Closes the front of a vacuum pump's cabinet, before 200 V switchgear. Datum: front faces of the base's corner lugs; x inward, y left of centre seen from in front, z from the floor; mm.

- Opens only with a tool. M4 threads (y/z): lugs, ±161/87; switchgear cover, on a separate chassis, 40/391 and 160/391.
- Room: y ±192, or ±196 below z 100. The top cover rests at z 408.4, its 6 mm push latches at x 9, y ±171.
- Through the face: breaker 53.4x45 at 80/325; stop button 22 at 155/325; power inlet 30 at 122/122; signal socket 20 at -60/130; setting switches, y -19 to -8, z 236 to 293.
- Earth stud M5 at 165/150; cable clip's M4 stud at -127/380.
- From above: pendant's M4 screw tip at x 8, y -97; its 6.5 mm cable at x 7, y -138.
- The pendant's feet stop at x -1.5.
- 1,500 a year.

At 1,500 a year a press tool is hard to justify for a panel with this many openings, so it is laser-cut from 1.2 mm DC01, folded on three sides, brushed and powder-coated. The earth stud and a 12 mm circle round it on the inner face are masked from the paint, so that the earth lead's 10 mm toothed washer meets bare steel.

The top flange is 22 mm deep. It carries the cover and has the latch holes, a 6 mm hole for the pendant's screw tip and a notch for the cable, open at the back so that the cable is laid in, not threaded. Side flanges 15 mm deep stiffen the sheet. The panel is 382 mm wide between the side panels and 390 mm at its foot.

Screws hold it at the lugs and at the switchgear cover, so the mains stay shut without a tool. The lug holes are 4.5 mm; the upper two are 5.5 mm, because the separate chassis adds to the position error there. The breaker's opening is 55 x 47 mm, which leaves 0.8 mm at the sides and 1 mm above and below. Long cut edges are broken 0.3 mm for hands.

The model, in CadQuery:

```python
"""Front panel."""

import math

import cadquery as cq

CLEAR = {3: 3.4, 4: 4.5, 5: 5.5, 6: 6.6, 8: 9}  # clearance holes
EDGE_BREAK, SHORT_EDGE = 0.3, 50  # cut edges that a hand meets are broken
TOP_Z = 412
SHEET = 1.2
RIM_Z = TOP_Z - 3 * SHEET  # the cover's hem lies on the panels here
BASE_L, BASE_W, BASE_T, BASE_Z = 698, 392, 10, 70
DECK_Z, END_X = BASE_Z + BASE_T, BASE_L / 2
LUG_H = 14
LUG_SCREW_Y = 161
LUG_SCREW_Z = DECK_Z + LUG_H / 2
SKIRT_TOP = 100
END_W = 382
PANEL_FLANGE = 22
LATCH_HOLE = 6
END_LATCH = (340, 171)
CABLE_Y = -138
CABLE_NOTCH = 10
SWITCH_SLOT = ((-21, -6), (215, 325))  # its ends
GUARD_LIP_SCREW = (20, 391)
GUARD_TAB_SCREWS = [(y, GUARD_LIP_SCREW[1]) for y in (40, 160)]
BREAKER_Y = 80
BREAKER_Z = 325
BREAKER_W = 53.4
STOP_AT = (155, 325)
POWER_AT = (122, 122)
SIGNAL_AT = (-60, 130)
PANEL_STUD = (165, 150)
PENDANT_Y = -97
THUMB_X = -341
GRIP_Z = 380
GRIP_REACH = 11


def block(xs, ys, zs):
    """A pad or pocket between limits."""
    size = [max(v) - min(v) for v in (xs, ys, zs)]
    return cq.Workplane("XY", origin=(min(xs), min(ys), min(zs))).box(*size, centered=False)


def wall_holes(d, places):
    """Tools for holes through the upright sheet, at (y, z)."""
    return cq.Workplane("YZ").pushPoints(places).circle(d / 2).extrude(-SHEET)


def rim_holes(d, places):
    """Tools for holes through the top flange, at (x, y)."""
    return cq.Workplane("XY", origin=(0, 0, RIM_Z)).pushPoints(places).circle(d / 2).extrude(-SHEET)


def fold(plane, corner, leg, t=SHEET):
    """The section of a square bend of inside radius t and its flange. The flat stops 2 t before the outer corner."""
    flat, mid = corner - 2 * t, math.sqrt(0.5)
    return (
        plane.moveTo(-t, flat)
        .threePointArc((t - 2 * t * mid, flat + 2 * t * mid), (t, corner))
        .lineTo(leg - t, corner)
        .lineTo(leg - t, corner - t)
        .lineTo(t, corner - t)
        .threePointArc((t - t * mid, flat + t * mid), (0, flat))
        .close()
    )


half, bend = END_W / 2, 2 * SHEET

# The blank. Origin: on the floor, under the inner face.
top_flange = fold(cq.Workplane("XZ"), RIM_Z, PANEL_FLANGE).extrude(half - bend, both=True)
side_flange = fold(cq.Workplane("XY", origin=(0, 0, SKIRT_TOP + 3)), half, 15).extrude(
    RIM_Z - bend - (SKIRT_TOP + 3)
)
panel = (
    block((-SHEET, 0), (bend - half, half - bend), (DECK_Z, RIM_Z - bend))
    .union(block((-SHEET, 0), (1 - BASE_W / 2, BASE_W / 2 - 1), (DECK_Z, SKIRT_TOP - 2)))
    .union(top_flange)
    .union(side_flange)
    .union(side_flange.mirror("XZ"))
    .cut(wall_holes(CLEAR[4], [(s * LUG_SCREW_Y, LUG_SCREW_Z) for s in (-1, 1)]))
    .cut(rim_holes(LATCH_HOLE, [(END_X - END_LATCH[0], s * END_LATCH[1]) for s in (-1, 1)]))
)

# Openings for the controls
panel = panel.cut(block((-SHEET, 0), *SWITCH_SLOT)).cut(
    cq.Workplane("YZ").center(BREAKER_Y, BREAKER_Z).rect(BREAKER_W + 1.6, 47).extrude(-SHEET)
)
for d, at in ((22.5, STOP_AT), (30.5, POWER_AT), (20.5, SIGNAL_AT)):
    panel = panel.cut(wall_holes(d, [at]))

# Cable notch and small holes
notch = (
    block((3, PANEL_FLANGE + 5), (CABLE_Y - CABLE_NOTCH / 2 - 2, CABLE_Y + CABLE_NOTCH / 2 + 2), (RIM_Z - SHEET, RIM_Z))
    .edges("|Z")
    .fillet(3)
)
panel = (
    panel.cut(notch)
    .cut(rim_holes(6, [(THUMB_X + END_X, PENDANT_Y)]))
    .cut(wall_holes(4, [(CABLE_Y + GRIP_REACH, GRIP_Z)]))
    .cut(wall_holes(5, [PANEL_STUD]))
    .cut(wall_holes(CLEAR[5], GUARD_TAB_SCREWS))
)


def on_bend(edge):
    """Whether an edge is a smooth one, where a bend meets a flat."""
    c = edge.Center()
    return c.x < bend and (abs(c.y) > half - bend - 0.1 or c.z > RIM_Z - bend - 0.1)


# Outline and openings are broken. Small holes stay square, as the pressed-in studs need them.
result = panel.edges().filter(lambda e: e.Length() > SHORT_EDGE and not on_bend(e)).chamfer(EDGE_BREAK)
```
